In the shoulder drives of a robot arm, 160 a year, this piece holds a motor's stator, the shaft's rear bearing and a brake, and takes the motor's heat into the housing that it is screwed to. Measured back from the housing's face, which has a 90 mm locating bore 3.2 mm deep and six M3 threads at radius 50 mm, from 7.5° in 60° steps, the 85 mm stator stack ends at 12.8 mm and its windings at 18.3 mm, the 32 × 7 mm bearing ends at 24.6 mm with a 1.6 mm wave spring of 50 N behind it, and the brake, 56 mm across with a 38 mm locating bore 3.2 mm deep and three M3 screws at radius 24.5 mm, from 0° in 120° steps, starts at 24.3 mm. Peak motor torque is 4.5 N m, the air gap to the rotor is only 0.6 mm, a 3.2 mm motor lead leaves rearward at radius 33 mm and 90°, and all of it must pass a 108.6 mm bore.

The 0.6 mm air gap decides how this is made. The locating spigot, stator bore and bearing seat must share one axis, so all three are turned in one chucking.

Aluminium 6061-T6 carries the heat from the bonded stator through a 2 mm wall into a 3 mm flange, 108 mm across, and on into the housing. Torque is no issue: 4.5 N m on six screws at 50 mm is 15 N each.

The stator bore has 0.03 mm of room on the radius for adhesive, and a ledge 1.2 mm wide stops the stack. The floor lies 1 mm behind the windings and is 2.5 mm thick. It thickens to 5 mm under the brake, which gives the M3 threads their length.

The bearing seat is 0.012 mm larger on the radius than the bearing, so the wave spring can push the ring along. Behind it a 3 mm boss centres the brake. A 4.5 mm hole lets the lead out.

CAD program (FreeCAD, mm):

```python
"""Large motor can. The housing's face lies at z = -9.7 and the brake's end points to -z; angles count about +z."""

import math
import FreeCAD as App
import Part
from FreeCAD import Vector

SLIP = 0.03
GLUE = 0.03
BOND = 0.012  # room on the radius, in which the bearing's outer ring slides
LEAD, BREAK = 0.5, 0.3  # lead-in chamfer, broken edge
CLEAR = {2: 2.3, 2.5: 2.8, 3: 3.4, 4: 4.5, 5: 5.5, 6: 6.6, 8: 9}


def polar(r, angle):
    return r * math.cos(math.radians(angle)), r * math.sin(math.radians(angle))


def circle(r, count, start=0):
    return [polar(r, start + 360 * k / count) for k in range(count)]


SEAT_L = 9.7
BALL_BEARING = (20, 32, 7)
REAR_BEARING_Z = -34.3
RACE_R = BALL_BEARING[1] / 2
RING_R = 54
CAN_PILOT, CAN_FLANGE_Z, STACK_Z, CAN_FLOOR, CAN_BACK, BOSS_R, BOSS_END = 45, -12.7, -22.5, -29, -34, 19, -37
BRAKE_R = 28
SPRING_H = 1.6
MOTOR_R, LEAD_R = 42.5, 33
LEAD_AT = 90
CAN_SPOTS = circle(50, 6, 7.5)
BRAKE_SPOTS = circle(24.5, 3)


def can_outline():
    bore, spring = MOTOR_R + GLUE, REAR_BEARING_Z - SPRING_H
    return [(bore, -7, LEAD), (CAN_PILOT - SLIP, -7, LEAD), (CAN_PILOT - SLIP, -SEAT_L), (RING_R, -SEAT_L, BREAK), (RING_R, CAN_FLANGE_Z, BREAK), (MOTOR_R + 2, CAN_FLANGE_Z),
            (MOTOR_R + 2, CAN_FLOOR - 2.5, 1), (BRAKE_R, CAN_FLOOR - 2.5), (BRAKE_R, CAN_BACK, BREAK), (BOSS_R - SLIP, CAN_BACK), (BOSS_R - SLIP, BOSS_END, LEAD),
            (13, BOSS_END, BREAK), (13, spring), (RACE_R + BOND, spring), (RACE_R + BOND, CAN_FLOOR, LEAD), (MOTOR_R - 1.2, CAN_FLOOR), (MOTOR_R - 1.2, STACK_Z), (bore, STACK_Z)]


def can_holes():
    """Diameter, spots, lower end and depth of each set of holes."""
    return [(CLEAR[3], CAN_SPOTS, CAN_FLANGE_Z, -SEAT_L - CAN_FLANGE_Z), (3, BRAKE_SPOTS, CAN_BACK, CAN_FLOOR - CAN_BACK),
            (4.5, [polar(LEAD_R, LEAD_AT)], CAN_FLOOR - 2.5, 2.5)]


def chamfered(outline):
    """The corners of an outline, each chamfer as two."""
    points = []
    for before, corner, after in zip(outline[-1:] + outline, outline, outline[1:] + outline):
        if len(corner) == 2:
            points.append(corner)
        else:
            for other in (before, after):
                share = corner[2] / math.dist(corner[:2], other[:2])
                points.append((corner[0] + (other[0] - corner[0]) * share, corner[1] + (other[1] - corner[1]) * share))
    return points


def section(outline):
    points = [Vector(x, 0, z) for x, z in chamfered(outline)]
    return Part.Face(Part.makePolygon(points + points[:1]))


def drill(piece, patterns):
    """Cuts sets of holes in the piece."""
    tools = [Part.makeCylinder(d / 2, depth, Vector(x, y, z)) for d, spots, z, depth in patterns for x, y in spots]
    return piece.cut(tools)


can = section(can_outline()).revolve(Vector(0, 0, 0), Vector(0, 0, 1), 360)
can = drill(can, can_holes())

result = can
Part.show(result)
```
